- Closes the hollow rear arm of a small drone from below and gives that corner a foot.
- Coordinates in mm: arm's hinge axis at x = y = 0, arm's lower edge z = 0, x along the arm.
- The arm is a channel about 7 wide inside, with a round end, 17.2 inside, at (79, 7). Toward the hinge its lower edge climbs 3.7.
- The wires leave the channel round the hinge, in a groove 9.2 across; the cover has to stay clear of it.
- Motor: three M1.6 x 5 screws on an 11 circle round (79, 7), one of them at (84.5, 7), come from below. They pass the arm's motor plate (z 6.1 to 7.3) into a 2.5 thick threaded base.
- A 1.4 screw at (29.5, 7) goes into an arm boss that ends at z 2.7.
- A lamp window, 22.5 x 4 with round ends, shows through at (47.3, 7).
- The ground is at z −13; a hard landing puts 5 N on the foot.
- 100,000 a year, light and cheap.

The motor's screws can hold this cover as well, so its outer end needs no fastener of its own. Three posts rise to the motor plate, and the screw heads bear in them at z 4.7. A 5 mm screw then reaches z 9.7 and fills 2.4 mm of the motor's thread. The landing load goes up the same posts.

It is an ABS moulding with a 1.1 mm skin, set 0.3 mm inside the arm's edge and with 0.1 to 0.2 mm of gap round it (least in the neck, where the arm's draft takes some), so small errors in fit don't show.

The foot stands on the motor's axis, between the screws. Its root is 6.6 x 5.8 mm, because the screw pockets begin about 3.7 mm from the axis. It tapers to 4.4 x 4.2 mm and is hollow, with walls of about 1 mm, so it doesn't sink.

The round end has a flat 7.9 mm from the axis; the gate's stub stays there, clear of the arm.

CAD program (CadQuery, mm):

```python
"""Rear cover left."""

import math
import cadquery as cq

WALL, THIN, RIB_DRAFT = 1.2, 1.1, 0.6
SMALL_CLEAR = 1.6
SMALL_POCKET = 3.0
SMALL_CUP = 4.9
LARGE_POCKET = 3.5
METRIC_CLEAR = 1.8
METRIC_CUP = 5.4
REAR_Z = 13.0
ARM_L = 79.0
ARM_OFFSET = 7.0
NECK_Z = 3.7
KNEE_X, KNEE_SKEW, RAMP = 23.5, 0.73, 4.0
GROOVE_D = 9.2
CHANNEL = [(1.2, -3.0), (17.3, 3.4), (26, 2.3), (61, 2.6), (65, 3.5), (73.6, 3.5),
           (73.6, 10.5), (65, 10.5), (61, 11.4), (25, 11.7), (14, 10.2), (-1.3, 2.9)]  # the arm's channel, drawn 1.1 outside its inner faces; it narrows in the neck and at the round end
CHANNEL_R = 4.0  # on all its corners but the two at each end
POD_D = 19.4
MOTOR_Z = 7.3
COVER_Z, COVER_GAP, COVER_SCREW_X, COVER_BOSS_Z = 0.3, 0.15, 29.5, 2.7
GATE_FLAT = 7.9  # from the motor's axis to a flat on the cover's rim, which keeps the gate's stub off the arm
LIGHT_X, LIGHT_L, LIGHT_W = 47.3, 22.5, 4.0
MOTOR_SEAT_Z = 4.7  # where the motor screws bear
MOTOR_PCD = 11.0
MOTOR = (ARM_L, ARM_OFFSET)
MOTOR_SCREWS = [(MOTOR_PCD / 2 * math.cos(math.radians(a)), MOTOR_PCD / 2 * math.sin(math.radians(a))) for a in (0, 120, 240)]


def boss(x, y, tip, root, d):
    """A boss of diameter d at its tip, which widens down to its root."""
    length = tip - root
    root_r = d / 2 + length * math.tan(math.radians(RIB_DRAFT))
    return cq.Solid.makeCone(d / 2, root_r, length, cq.Vector(x, y, tip), cq.Vector(0, 0, -1))


def counterbore(x, y, mouth, seat, end, pocket=SMALL_POCKET, clear=SMALL_CLEAR):
    """The pocket for a screw's head, and its clearance hole."""
    hole = cq.Solid.makeCylinder(clear / 2, end - seat, cq.Vector(x, y, seat))
    return boss(x, y, seat, mouth, pocket).fuse(hole)


def under_arm(lift=0.0):
    """All that lies below the arm's underside, which climbs a skewed ramp to the neck."""
    def profile(y):
        knee = KNEE_X - KNEE_SKEW * (y - ARM_OFFSET) + 0.4 * lift
        return [(-30, -60), (120, -60), (120, lift), (knee, lift), (knee - RAMP, NECK_Z + lift), (-30, NECK_Z + lift)]
    return (
        cq.Workplane("XZ", origin=(0, 30, 0))
        .polyline(profile(30)).close()
        .workplane(offset=50)
        .polyline(profile(-20)).close()
        .loft(ruled=True)
    )


def short_leg(wall=0.0):
    """The rear leg under the motor; with a wall, its core."""
    def section(along, across):
        return cq.Sketch().rect(2 * (along - wall), 2 * (across - wall)).vertices().fillet(1.2 - wall)
    height = REAR_Z + COVER_Z + 0.5
    return (
        cq.Workplane(origin=(*MOTOR, wall - REAR_Z))
        .placeSketch(section(2.2, 2.1), section(3.3, 2.9).moved(cq.Location(cq.Vector(0, 0, height))))
        .loft(ruled=True)
    )


# The cover that closes an arm from below; the motor's screws hold its outer end
channel = cq.Wire.makePolygon([cq.Vector(x, y, -1) for x, y in CHANNEL], close=True)
channel = channel.fillet2D(CHANNEL_R, [v for v in channel.Vertices() if 10 < v.X < 70])

cover = (
    cq.Workplane(origin=(0, 0, -1))
    .add(channel).toPending()
    .offset2D(-(THIN + COVER_GAP + 0.05))
    .extrude(8)
    .union(cq.Workplane(origin=(*MOTOR, -1)).circle(POD_D / 2 - THIN - COVER_GAP).extrude(8))
    .intersect(under_arm(COVER_Z + THIN))
    .cut(under_arm(COVER_Z))
    .cut(cq.Workplane().circle((GROOVE_D + 1.1) / 2).extrude(8))
    .cut(cq.Workplane(origin=(-9, -9, 0)).box(11.5, 18, 8, centered=False))
    .cut(cq.Workplane(origin=(ARM_L - 9, ARM_OFFSET + GATE_FLAT, 0)).box(18, POD_D - GATE_FLAT, 8, centered=False))
)

cover = cover.union(boss(COVER_SCREW_X, ARM_OFFSET, COVER_BOSS_Z, 1, SMALL_CUP))
for x, y in MOTOR_SCREWS:
    cover = cover.union(boss(ARM_L + x, ARM_OFFSET + y, MOTOR_Z - WALL, 1, METRIC_CUP))

cover = cover.union(short_leg()).cut(short_leg(1.0))

cover = cover.cut(counterbore(COVER_SCREW_X, ARM_OFFSET, 0, COVER_BOSS_Z - THIN, COVER_BOSS_Z + 0.1))
for x, y in MOTOR_SCREWS:
    cover = cover.cut(counterbore(ARM_L + x, ARM_OFFSET + y, 0, MOTOR_SEAT_Z, MOTOR_Z, LARGE_POCKET, METRIC_CLEAR))

light = cq.Workplane(origin=(LIGHT_X, ARM_OFFSET, 0)).slot2D(LIGHT_L + 0.2, LIGHT_W + 0.2).extrude(2)

result = cover.cut(light)
```
